We need the rear end of an 85 mm square servo motor. It holds the rear bearing, the resolver and two connectors. Datum: shaft axis and the housing's rear face.

- Housing: 78 H7 bore, 74 × 2 O-ring, M5 threads at (±34, ±28) for screws 16 long.
- Bearing: 32 across, from 14.5 to 4.5 ahead. It must slide lengthwise. Springs and shim need 2.3 behind it.
- Resolver: flange 37 × 3, front face 0.2 behind, case 33 across and 16 long. It must turn 60 degrees either way, then clamp.
- Connectors on top, 34 apart: flanges 28 square, M3 on 22.6 square, 16 mm openings.
- Leads from the winding pass to both, with slack loops, through grommets made for a 10 mm hole in a 10 mm wall. One M4 screw earths the motor.
- Cover: four M4 at (±36, ±18), over a gasket 74.4 across and 2 thick.

It may extend 40 behind. IP64; 500 a year.

The connector flanges are 28 mm square, so the shield is 33 long and keeps the housing's square outline. It is sawn from a thick-walled 6063-T6 extrusion and turned from both sides, since nearly every fit is round. It is then drilled and painted, with fits and earthing faces left bare.

A 40 mm boss reaches forward round the bearing. Its 32 H6 seat lets the outer ring slide, and the floor behind leaves the 2.3 mm for springs and shim.

The resolver centres in a 37 mm recess, with three M4 clamp holes on a 23 mm radius. Round it a room of 66 mm gives the leads space to loop. They enter through two 10 mm holes in the web.

The M5 heads sit 27 deep, so a 16 mm screw clamps 6 mm and enters the housing by 10. A 74 mm recess, 1.6 deep, grips the gasket and lets the cover squeeze it by a fifth.

CAD program (build123d, mm):

```python
"""Rear shield. z = 0 is the face that meets the housing; z points to the rear and y up.

A name that ends in _AT is a distance behind the motor's front flange face, which lies 174 ahead of z = 0.
"""

import math
from build123d import *

BODY = 85  # across the flats
CORNER_D = 105  # over the corners, at the rear
HOUSING_END_AT = 174
SHIELD_END_AT = 207
LEAD_IN = 0.5
EDGE = 0.4  # broken edges and the mouths of holes
SCREW_SPAN_SHORT, SCREW_SPAN_LONG = 56, 68  # shield screws: the long span lies across, the short one upright
COUNTERBORE_D = 9.5
TAP_DRILL = {3: 2.5, 4: 3.3, 5: 4.2, 6: 5}
CLEARANCE = {3: 3.4, 4: 4.5, 5: 5.5}
DRILL_POINT = 118
COVER_THREAD, COVER_DRILL = 9, 11
SMALL_THREAD, SMALL_DRILL = 6, 7  # M3
SPIGOT_D = 78
SPIGOT_L = 7
SPIGOT_PLAY = 0.01  # g6 in H7
O_GROOVE_D, O_GROOVE_W, O_GROOVE_FROM = 74.9, 2.65, 2
BEARING_6201 = (12, 32, 10, 18.4, 26.2)
REAR_BEARING_AT = 159.5
REAR_BEARING_END_AT = REAR_BEARING_AT + BEARING_6201[2]
REAR_BOSS_D, REAR_BOSS_AT = 40, 158.5
REAR_BORE = 24
WAVE_ROOM = 1.8
SHIM_T = 0.5  # the preload shim, chosen by measure in steps of 0.1
ROOM_D, ROOM_AT = 66, 177
RESOLVER_SEAT_D, RESOLVER_SEAT = 37, 2.8
RESOLVER_AT = ROOM_AT - RESOLVER_SEAT
CLAMP_R = 23
CLAMP_PLACES = [(CLAMP_R * math.cos(math.radians(a)), CLAMP_R * math.sin(math.radians(a))) for a in (90, 210, 330)]
LEAD_HOLE_D, LEAD_HOLE_Y = 10, 20
EARTH_PLACE = (27, -2)
REAR_COUNTERBORE = 27
COVER_SCREW_SPAN_X, COVER_SCREW_SPAN_Y = 72, 36
GASKET_SEAT_D, GASKET_SEAT = 74, 1.6  # the cover seats on metal and squeezes its gasket by a fifth
RECEPTACLE_SPAN, RECEPTACLE_AT = 34, 190
RECEPTACLE_HOLES = 22.6
PORT_D = 16


def corners(across, high):
    return [(i * across / 2, j * high / 2) for i, j in ((1, 1), (-1, 1), (-1, -1), (1, -1))]


REAR_SCREWS = corners(SCREW_SPAN_LONG, SCREW_SPAN_SHORT)
COVER_SCREWS = corners(COVER_SCREW_SPAN_X, COVER_SCREW_SPAN_Y)
RECEPTACLE_SCREWS = corners(RECEPTACLE_HOLES, RECEPTACLE_HOLES)
POWER_X, SIGNAL_X = RECEPTACLE_SPAN / 2, -RECEPTACLE_SPAN / 2
LEAD_HOLES = [(POWER_X, LEAD_HOLE_Y), (SIGNAL_X, LEAD_HOLE_Y)]
SHIELD_L = SHIELD_END_AT - HOUSING_END_AT
HANGING = (Align.CENTER, Align.CENTER, Align.MAX)


def half_section(points):
    """The outline of a round piece, from (radius, z) points."""
    with BuildSketch(Plane.XZ) as section:
        Polygon(*points, align=None)
    return section.sketch


def tapped_hole(size, thread, drill, mouth=0.0):
    """A blind tapped hole from z = 0 downward: its thread, the drilled end and the drill's point."""
    core = TAP_DRILL[size] / 2
    start = [(size / 2 + mouth, 0), (size / 2, -mouth)] if mouth else [(size / 2, 0)]
    with BuildPart(mode=Mode.PRIVATE) as hole:
        revolve(half_section([(0, 0), *start, (size / 2, -thread), (core, -thread), (core, -drill), (0, -drill - core / math.tan(math.radians(DRILL_POINT / 2)))]), Axis.Z)
    return hole.part


def body_outline():
    with BuildSketch() as outline:
        Rectangle(BODY, BODY)
        Circle(CORNER_D / 2, mode=Mode.INTERSECT)
    return outline.sketch


def spigot_section(shoulder, way):
    """A shield's spigot with its O-ring groove, from the shoulder to the end face."""
    r, floor = (SPIGOT_D - SPIGOT_PLAY) / 2, O_GROOVE_D / 2
    steps = [(r, 0), (r, O_GROOVE_FROM), (floor, O_GROOVE_FROM), (floor, O_GROOVE_FROM + O_GROOVE_W), (r, O_GROOVE_FROM + O_GROOVE_W), (r, SPIGOT_L - LEAD_IN), (r - LEAD_IN, SPIGOT_L)]
    return [(radius, shoulder + way * z) for radius, z in steps]


def rear_shield_bore():
    """(radius, z) along the rear shield's bore, from the bearing's boss; z = 0 is the face that meets the housing."""
    seat, floor = BEARING_6201[1] / 2, REAR_BEARING_END_AT + WAVE_ROOM + SHIM_T
    steps = [(seat + LEAD_IN, REAR_BOSS_AT), (seat, REAR_BOSS_AT + LEAD_IN), (seat, floor), (REAR_BORE / 2, floor), (REAR_BORE / 2, RESOLVER_AT), (RESOLVER_SEAT_D / 2, RESOLVER_AT),
             (RESOLVER_SEAT_D / 2, ROOM_AT - EDGE), (RESOLVER_SEAT_D / 2 + EDGE, ROOM_AT), (ROOM_D / 2, ROOM_AT), (ROOM_D / 2, SHIELD_END_AT - GASKET_SEAT),
             (GASKET_SEAT_D / 2, SHIELD_END_AT - GASKET_SEAT), (GASKET_SEAT_D / 2, SHIELD_END_AT - EDGE), (GASKET_SEAT_D / 2 + EDGE, SHIELD_END_AT)]
    return [(r, at - HOUSING_END_AT) for r, at in steps]


boss, front, floor, port = REAR_BOSS_D / 2, REAR_BOSS_AT - HOUSING_END_AT, ROOM_AT - HOUSING_END_AT, RECEPTACLE_AT - HOUSING_END_AT
small, cover = tapped_hole(3, SMALL_THREAD, SMALL_DRILL), tapped_hole(4, COVER_THREAD, COVER_DRILL)
with BuildPart() as shield:
    extrude(body_outline(), amount=SHIELD_L)
    revolve(half_section([(0, 0), *spigot_section(0, -1), (boss, -SPIGOT_L), (boss, front + LEAD_IN), (boss - LEAD_IN, front), (0, front)]), Axis.Z)
    revolve(half_section([(0, front), *rear_shield_bore(), (0, SHIELD_L)]), Axis.Z, mode=Mode.SUBTRACT)
    with Locations(*[(x, y, SHIELD_L) for x, y in REAR_SCREWS]):
        CounterBoreHole(CLEARANCE[5] / 2, COUNTERBORE_D / 2, REAR_COUNTERBORE, SHIELD_L)
    with Locations(*[(x, y, SHIELD_L) for x, y in COVER_SCREWS]):
        add(cover, mode=Mode.SUBTRACT)
    with Locations(*[(x, y, floor) for x, y in LEAD_HOLES]):
        Hole(LEAD_HOLE_D / 2, floor + SPIGOT_L)
    with Locations(*[(x, y, floor) for x, y in (*CLAMP_PLACES, EARTH_PLACE)]):
        Hole(2, floor + SPIGOT_L)
    with Locations(*[Location((x, BODY / 2, port), (-90, 0, 0)) for x in (POWER_X, SIGNAL_X)]):
        Cylinder(PORT_D / 2, BODY / 2 - LEAD_HOLE_Y, align=HANGING, mode=Mode.SUBTRACT)
        with Locations(*RECEPTACLE_SCREWS):
            add(small, mode=Mode.SUBTRACT)

result = shield.part
```
